This upright shaft turns a suction chuck in a wet glass grinder and leads the vacuum up to it. Heights are from the deck's upper face.

- Two bearings, 25 x 52 x 15, have their undersides at 0 and 47 mm; a sleeve separates their inner rings.
- A lip seal for 30 mm runs at 64.5 to 71.5 mm.
- The chuck sits on a shoulder at 76 mm. Its 20 mm socket ends at 96 mm, sealed by a 14 x 2 O-ring. An M8 vented screw from above and a radial M6 screw at 82 mm hold it.
- A belt pulley, bore 20 mm with a 6 mm key, reaches from −28 to −56 mm; the belt runs at −46 mm.
- A G1/8 rotary union screws in at −58 mm.

Peak torque is 25 N m, with 524 N of belt pull. Water gets to the top end.

The shaft is turned from 304, because water gets to its top and its bore carries damp air. All seats are turned against the tailstock, so they run true to each other.

The bearings go on from below against a 28 mm shoulder, which widens to 30 mm for the seal, and a circlip closes the stack. The seats are 25.01 mm. Between them the shaft is relieved by 0.4 mm, and below them it is 24.95 mm, so each ring is pressed only over short lengths.

Two drillings meet at 28 mm height: 8.8 mm from below, behind the G1/8 thread, and 6.8 mm from above, behind the M8. The nose has a flat for the radial screw and a 14 mm step for the O-ring.

At the circlip groove the belt bends the shaft with 524 x 45 = 24 N m, or 18 MPa. The thinnest place is 1.6 mm of wall, where the end of the 3.5 mm deep keyway overlaps the G1/8 thread.

CAD program (FreeCAD, mm):

```python
"""Chuck shaft."""

import FreeCAD as App
import Part
from FreeCAD import Vector

G18 = (9.73, 0.907)
G18_DRILL = 8.8
LEAD_IN = 0.5
SHAFT_PRESS = 0.01
SEAT_RELIEF = 0.4  # off a shaft's diameter between its two seats
CHUCK_BEARING = (25, 52, 15, 33.6)  # 6205: bore, outside, width, over the inner ring
CHUCK_SEATS = (0, 47)  # undersides of the two bearings
CHUCK_SHOULDER = CHUCK_SEATS[1] + CHUCK_BEARING[2]
NOSE_D, NOSE_LOW, NOSE_TOP, NOSE_PLAY = 20, 76, 95.5, 0.03
NOSE_FLAT, NOSE_FLAT_Z, NOSE_FLAT_L = 9, 82, 8
NOSE_STEP_D, NOSE_GLAND, SOCKET_FLOOR = 14, 1.6, NOSE_TOP + 0.5  # an O-ring 14 x 2 lies on a step at the nose's end
SEAL_D = 30
TAIL_D, TAIL_TOP, TAIL_LOW = 20, -28, -58
TAIL_KEY, TAIL_KEY_DEPTH, KEY_L, KEY_Z = 6, 3.5, 20, -41  # DIN 6885
SHAFT_BORE_SPLIT = 28  # where the two drillings meet
SHAFT_CLIP = {20: (1.2, 19, 1.3, 2.6, 4), 25: (1.2, 23.9, 1.3, 3, 4.4)}  # DIN 471: thickness, groove, slot, back, lug
UP, DOWN = Vector(0, 0, 1), Vector(0, 0, -1)


def hole(d, depth, z, direction):
    """A drilling on the shaft's axis, from z into the work."""
    return Part.makeCylinder(d / 2, depth, Vector(0, 0, z), direction)


def turned(profile):
    """The solid revolved about z; the profile is (diameter, z)."""
    points = [Vector(d / 2, 0, z) for d, z in profile]
    face = Part.Face(Part.makePolygon(points + points[:1]))
    return face.revolve(Vector(0, 0, 0), UP, 360)


C = LEAD_IN
SHAFT_SEAT, SHAFT_FREE = CHUCK_BEARING[0] + SHAFT_PRESS, CHUCK_BEARING[0] - 0.05  # the bearings slide as far as the circlip's groove
SHAFT_TAIL = [(TAIL_D - 2 * C, TAIL_LOW), (TAIL_D, TAIL_LOW + C), (TAIL_D, TAIL_TOP), (SHAFT_FREE - 2 * C, TAIL_TOP), (SHAFT_FREE, TAIL_TOP + 1.5), (SHAFT_FREE, CHUCK_SEATS[0] - 1)]
SHAFT_LOWER = SHAFT_TAIL + [(SHAFT_SEAT, CHUCK_SEATS[0]), (SHAFT_SEAT, CHUCK_SHOULDER), (SEAL_D - 2, CHUCK_SHOULDER), (SEAL_D, CHUCK_SHOULDER + 2.5), (SEAL_D, NOSE_LOW - 2)]
NOSE_STEP = SOCKET_FLOOR - NOSE_GLAND
SHAFT_NOSE = [(NOSE_STEP_D - 0.6, NOSE_TOP), (NOSE_STEP_D, NOSE_TOP - 0.3), (NOSE_STEP_D, NOSE_STEP), (NOSE_D - NOSE_PLAY - 2 * C, NOSE_STEP), (NOSE_D - NOSE_PLAY, NOSE_STEP - C), (NOSE_D - NOSE_PLAY, NOSE_LOW), (SEAL_D - 2, NOSE_LOW), (SEAL_D, NOSE_LOW - 2)]
SHAFT_TAP, UNION_TAP = 18, 9


def groove(d, outside, z, width):
    """A circlip or O-ring groove from z upward, between two diameters."""
    return turned([(d, z), (outside, z), (outside, z + width), (d, z + width)])


def seat_relief(bearing, seats):
    """The cut between a shaft's two bearing seats; its ramps run out above them."""
    low, high, seat = seats[0] + bearing[2], seats[1], bearing[0] + SHAFT_PRESS
    return [(seat + SEAT_RELIEF, low - 2), (seat - SEAT_RELIEF, low + 2), (seat - SEAT_RELIEF, high - 2), (seat + SEAT_RELIEF, high + 2)]


def keyway():
    """The round-ended slot for the tail's key."""
    x, r, h = TAIL_D / 2 - TAIL_KEY_DEPTH, TAIL_KEY / 2, (KEY_L - TAIL_KEY) / 2
    a, b = Vector(x, r, KEY_Z - h), Vector(x, r, KEY_Z + h)
    c, d = Vector(x, -r, KEY_Z + h), Vector(x, -r, KEY_Z - h)
    outline = Part.Wire([
        Part.LineSegment(a, b).toShape(),
        Part.Arc(b, Vector(x, 0, KEY_Z + h + r), c).toShape(),
        Part.LineSegment(c, d).toShape(),
        Part.Arc(d, Vector(x, 0, KEY_Z - h - r), a).toShape(),
    ])
    return Part.Face(outline).extrude(Vector(TAIL_KEY, 0, 0))


def make_chuck_shaft():
    _, clip_d, slot, *_ = SHAFT_CLIP[CHUCK_BEARING[0]]
    shaft = turned([(0, TAIL_LOW)] + SHAFT_LOWER + SHAFT_NOSE[-2::-1] + [(0, NOSE_TOP)])
    shaft = shaft.cut(turned(seat_relief(CHUCK_BEARING, CHUCK_SEATS)))
    shaft = shaft.cut(groove(clip_d, SEAL_D, CHUCK_SEATS[0] - slot, slot))
    shaft = shaft.cut(hole(8, SHAFT_TAP, NOSE_TOP, DOWN))
    shaft = shaft.cut(hole(6.8, NOSE_TOP - SHAFT_BORE_SPLIT, NOSE_TOP, DOWN))
    shaft = shaft.cut(hole(G18[0], UNION_TAP, TAIL_LOW, UP))
    shaft = shaft.cut(hole(G18_DRILL, SHAFT_BORE_SPLIT - TAIL_LOW, TAIL_LOW, UP))
    shaft = shaft.cut(Part.makeBox(10, NOSE_D, NOSE_FLAT_L, Vector(NOSE_FLAT, -NOSE_D / 2, NOSE_FLAT_Z - NOSE_FLAT_L / 2)))
    shaft = shaft.cut(keyway())
    return shaft.removeSplitter()


result = make_chuck_shaft()
Part.show(result)
```
